- Housing for a motor's speed controller, hung under a drone's 25 mm square arm tube.
- Datum: tube underside, midway between the fixings; x toward the motor, z up.
- Fixings: M3 rivet nuts in the tube at x = ±49.5, heads 8 mm across and 0.8 mm thick, standing below the tube.
- Heat sink: plate 107 x 22.2 x 1.5 mm closing the bottom from z = -20.5 to -22, fins outside, held by the same screws. The board on it reaches z = -18.5.
- Feed socket: 16 x 5.5 mm, upright at x = -16, from z = -3 up into a slot in the tube.
- Motor socket: 12 mm high, 5.2 mm wide, facing +x, its face at x = 55, centred at y = 7.2, z = -9.
- Both sockets are to be glued in.
- Rain from above; any water inside must get out.
- Need: 600 a year.

Rain comes from above, so the box is closed at the top and round its sockets and open only downward, where the heat sink fills it, and at four drains low in its sides. The sink has 0.2 to 0.3 mm of gap at each edge, which is too narrow to drain: surface tension can hold 2 x 0.072 / (9,810 x 0.0003) = 0.049 m, or 49 mm, of water over even the wider gap, and the box is only 22 mm deep. The gaps alone would therefore miss the need to let water out, so each side wall has two notches in its lower edge, at x = ±49.5, 5 mm wide and reaching from z = -22 up to z = -16.5, which leaves openings 4 mm high above the sink's plate. These hold some water too. All four edges of so short an opening count, which gives 2 x 0.072 x (1/0.005 + 1/0.004) / 9,810 = 0.0066 m over its middle, 2 mm above the plate, so up to about 9 mm of water can stay on a level plate. When the arm dips 10 degrees in flight, one end of the 107 mm plate lies 107 x sin 10° = 19 mm below the other and most of that runs out; the rest dries through the openings. Until then it can cover the board, whose top is 2 mm above the plate, so the board's designer is asked for a conformal coating.

Sintered PA12 suits 600 a year of a thin box with openings in three directions. Side walls are 1.2 mm and the roof, which lies against the tube, is 1 mm. The width is the tube's 25 mm, with the same 2 mm corners. The top is 132 mm long and the inner end slopes.

Two 6.5 mm columns run from the tube to the sink. They take the clamping force of the long M3 screws, so the thin walls do not. Their tops widen to 10.6 mm round recesses for the rivet-nut heads, and ribs steady them.

The socket openings leave 0.1 mm a side for glue: 16.2 x 5.7 mm in the roof and 12.2 x 5.4 mm in the end wall.

The model, in build123d:

```python
"""Controller cover. Closed above and round its sockets; the heat sink fills its open underside, and notches in the sides drain it."""

from build123d import *

CUT = Mode.SUBTRACT
TUBE, TUBE_CORNER = 25, 2
SHELL = 1.2  # wall of the sintered covers
ESC_DEPTH = 22
ESC_NOSE, ESC_HALF = -77, 55
CLEAR = {2: 2.4, 2.5: 2.9, 3: 3.4}
RIVET_HEAD_D = 8
RIVET_HEAD_T = 0.8
GAP = 0.3  # on the diameter, round the rivet-nut heads
BOND = 0.1  # glue line
ESC_SCREWS = [(-49.5, 0), (49.5, 0)]
SINK_SIZE = (107, 22.2, 1.5)
DRAIN_W, DRAIN_H = 5, 4  # openings in the side walls, above the heat sink's plate
FEED_SIZE = (16, 5.5, 9)
FEED_X = -16
PHASE_SIZE, PHASE_AT = (12, 5.2, 9), (7.2, -9)  # MR30 socket in its end wall


def block(x, y, z, mode=Mode.ADD):
    """A box between limits; a single number is a width about the middle."""
    (x0, x1), (y0, y1), (z0, z1) = (sorted(v) if isinstance(v, tuple) else (-v / 2, v / 2) for v in (x, y, z))
    add(Solid.make_box(x1 - x0, y1 - y0, z1 - z0, Plane((x0, y0, z0))), mode=mode)


def bosses(points, d, z0, z1, plane=Plane.XY, mode=Mode.ADD):
    """Cylinders square to a plane, from z0 to z1."""
    add([Solid.make_cylinder(d / 2, abs(z1 - z0), Plane(plane.from_local_coords((*p, min(z0, z1))), plane.x_dir, plane.z_dir)) for p in points], mode=mode)


def holes(points, d, z0, z1, plane=Plane.XY):
    bosses(points, d, z0, z1, plane, CUT)


seat, inside, ceiling = -ESC_DEPTH + SINK_SIZE[2], ESC_HALF - SHELL, -1
with BuildPart() as cover:
    with BuildSketch(Plane.XZ):
        Polygon((ESC_NOSE, 0), (-ESC_HALF - 2, -ESC_DEPTH), (ESC_HALF, -ESC_DEPTH), (ESC_HALF, 0), align=None)
    extrude(amount=TUBE / 2, both=True)
    fillet(cover.edges().filter_by(lambda e: e.bounding_box().size.Z > 1), TUBE_CORNER)
    with BuildSketch(Plane.XZ):
        Polygon((ESC_NOSE + 3.2, ceiling), (-inside, seat), (-inside, -ESC_DEPTH), (inside, -ESC_DEPTH), (inside, ceiling), align=None)
    extrude(amount=TUBE / 2 - SHELL, both=True, mode=CUT)
    with Locations(*ESC_SCREWS):  # drains, cut through both side walls before the columns stand between them
        block(DRAIN_W, TUBE, (-ESC_DEPTH, seat + DRAIN_H), CUT)
    bosses(ESC_SCREWS, 6.5, seat, 0)
    bosses(ESC_SCREWS, RIVET_HEAD_D + 2.6, -RIVET_HEAD_T - SHELL, 0)
    with Locations(ESC_SCREWS[0]):
        block(SHELL, TUBE - 1, (seat + 6, 0))
    block((ESC_SCREWS[1][0], ESC_HALF - 1), 4, (seat, 0))
    holes(ESC_SCREWS, CLEAR[3], seat, 0)
    holes(ESC_SCREWS, RIVET_HEAD_D + GAP, -RIVET_HEAD_T, 0)
    with Locations((FEED_X, 0)):
        block(FEED_SIZE[0] + 2 * BOND, FEED_SIZE[1] + 2 * BOND, (ceiling, 0), CUT)
    with Locations((0, *PHASE_AT)):
        block((inside - 1, ESC_HALF), PHASE_SIZE[1] + 2 * BOND, PHASE_SIZE[0] + 2 * BOND, CUT)

result = cover.part
```
